A ring magnet, 20 × 10 × 2.5 mm with ten poles on its face, tells a motor's sensors where the rotor stands, and needs a holder on the shaft's end that can be taken off and always returns to the same angle. From the shoulder where the shaft steps from 8 to 6 mm, counting outward, the 6 mm tail, made 5.98 mm for a sliding fit, ends at 4.4 mm and is tapped M3, the sensors' faces lie at 6.4 mm on radius 8.3 mm and want a gap of about 1 mm, and their board is at 7.5 mm; inward, the 8 mm part has a flat 3.23 mm from the axis from −2.1 mm, and a bearing ends at −2.5 mm. A fixed wall with a 15 mm hole surrounds the shaft from −0.8 to 1 mm, and we build 20,000 motors a year.

Brass leaves the magnet's field alone, and C360 turns fast from bar. One holding in a lathe with driven tools, the dog's end outward, gives bore, magnet seat and faces, so the ring runs true. The dog is milled there too, and with it the face that meets the shoulder; only the recess for the screw's head is cut from the other end.

A 13 mm neck passes the wall's hole with 1 mm to spare. Behind it a 16 mm disc backs the magnet, which is glued on a 9.9 mm seat. Its face comes to 5.4 mm, 1 mm from the sensors. Nothing on the round seat sets the ring's angle, so it is magnetised once glued, in a fixture that takes the dog.

The dog reaches 1.8 mm forward over the shaft's flat with 0.02 mm of play, and the bore's play on the tail can add 0.01 mm. At the edge of the flat, 2.36 mm from its middle, that lets the holder turn by 0.7° either way, or 3.6° electrical with five pole pairs, still close enough for commutation. A 0.3 mm chamfer leads it on.

One M3 × 6 screw clamps the holder against the shoulder. It needs the flanged button head of ISO 7380-2, 6.9 mm across: a plain M3 head, 5.5 to 5.7 mm, would drop into the 6 mm bore and press on the shaft. The flanged head bears on a recess floor at 4.7 mm, 0.3 mm beyond the tail, so it presses on the holder and not on the shaft. The hub stands 1.2 mm out of the magnet, for a gripper to hold.

The part in FreeCAD (millimetres):

```python
"""Magnet holder. Slides on the shaft's tail, its dog on the flat, and one screw clamps it. Its hub stands out of the magnet for the gripper."""

import FreeCAD as App
import Part
from FreeCAD import Vector

GLUE = 0.05
BREAK = 0.2
TAIL_D = 6
TAIL_L = 4.4
HOLDER_D = 16
HOLDER_T = 1.2
HOLDER_GRIP = 1.2
NECK_D, NECK_L, DOG_L, DOG_FLAT = 13, 1.7, 1.8, 3.25  # the holder's dog lies on a flat of the shaft
WHEEL_RECESS = 7.5
WHEEL_NIP = 0.3
RING_BORE = 10
RING_T = 2.5


def section(points):
    """Half a section through the axis, from (radius, z) points."""
    corners = [Vector(r, 0, z) for r, z in points]
    return Part.Face(Part.makePolygon(corners + corners[:1]))


RING_SEAT, RING_SEAT_R, WHEEL_SEAT = NECK_L + HOLDER_T, RING_BORE / 2 - GLUE, TAIL_L + WHEEL_NIP
HOLDER_L = RING_SEAT + RING_T + HOLDER_GRIP
HOLDER_LINE = [
    (RING_SEAT_R - 0.3, HOLDER_L), (RING_SEAT_R, HOLDER_L - 0.3), (RING_SEAT_R, RING_SEAT), (HOLDER_D / 2, RING_SEAT),
    (HOLDER_D / 2, NECK_L), (NECK_D / 2, NECK_L), (NECK_D / 2, -DOG_L),
]

bore = TAIL_D / 2
holder = section([*HOLDER_LINE, (bore + BREAK, -DOG_L), (bore + BREAK, 0), (bore, BREAK), (bore, WHEEL_SEAT), (WHEEL_RECESS / 2, WHEEL_SEAT), (WHEEL_RECESS / 2, HOLDER_L)])
holder = holder.revolve(Vector(0, 0, 0), Vector(0, 0, 1), 360)

# all but the dog, and the dog's lead-in
waste = Part.Face(Part.makePolygon([
    Vector(-NECK_D, -NECK_D, 0),
    Vector(-NECK_D, -NECK_D, -DOG_L),
    Vector(DOG_FLAT + 0.3, -NECK_D, -DOG_L),
    Vector(DOG_FLAT, -NECK_D, 0.3 - DOG_L),
    Vector(DOG_FLAT, -NECK_D, 0),
    Vector(-NECK_D, -NECK_D, 0),
]))
holder = holder.cut(waste.extrude(Vector(0, 2 * NECK_D, 0))).removeSplitter()

result = holder
Part.show(result)
```
